In a spring-applied brake, this moving plate is pushed against a 54 mm lining by nine springs of 33 N on a 30 mm radius, and drawn back 0.15 mm by a magnet that sends about 0.57 mWb through it across a 47 mm circle. It slides on three fixed 5 mm posts, on the same radius at 65, 185 and 305°, which also take the 2.9 N m of friction on its face. A 38 mm shaft turns inside it and a drum of 68 mm bore outside; make 1,000 a year for dry air at up to 60 °C.

The plate must carry flux, so it is mild steel, S235. Three millimetres give a section of π × 47 × 3 = 443 mm², and 0.57 mWb makes 1.3 T there, below saturation.

The outside is 66 mm and the bore 40 mm, which leaves 1 mm to the turning drum and to the shaft.

Closed holes for the posts would leave a bridge of only 0.35 mm at the rim. The guides are therefore slots open to the rim, with round inner ends. They are 5.3 mm wide, so the plate slides freely and can turn only by that 0.3 mm of play. Each post takes about 2.9 N m / 30 mm / 3 = 32 N.

Laser cutting gives the outline without a tool. Both faces are then ground flat, since any bow would use up the 0.15 mm stroke, and nickel plated.

The model, in build123d:

```python
"""Brake armature."""

import math
from build123d import *

BRAKE_D = 66
BRAKE_R, BRAKE_POSTS, POST_D, POST_PLAY = 30, [65, 185, 305], 5, 0.3
BRAKE_PLATE_T = 3
ARMATURE_BORE = 40


def polar(radius, angle):
    return radius * math.cos(math.radians(angle)), radius * math.sin(math.radians(angle))


def circle_of(radius, angles, z=0):
    """Places on a bolt circle, each with its x pointing outward."""
    return [Location((*polar(radius, angle), z), (0, 0, angle)) for angle in angles]


def armature_outline():
    with BuildSketch() as sketch:
        Circle(BRAKE_D / 2)
        Circle(ARMATURE_BORE / 2, mode=Mode.SUBTRACT)
        with Locations(circle_of(BRAKE_R + POST_D / 2, BRAKE_POSTS)):
            SlotCenterToCenter(POST_D, POST_D + POST_PLAY, mode=Mode.SUBTRACT)
    return sketch.sketch


with BuildPart() as armature:
    extrude(armature_outline(), BRAKE_PLATE_T)

result = armature.part
```
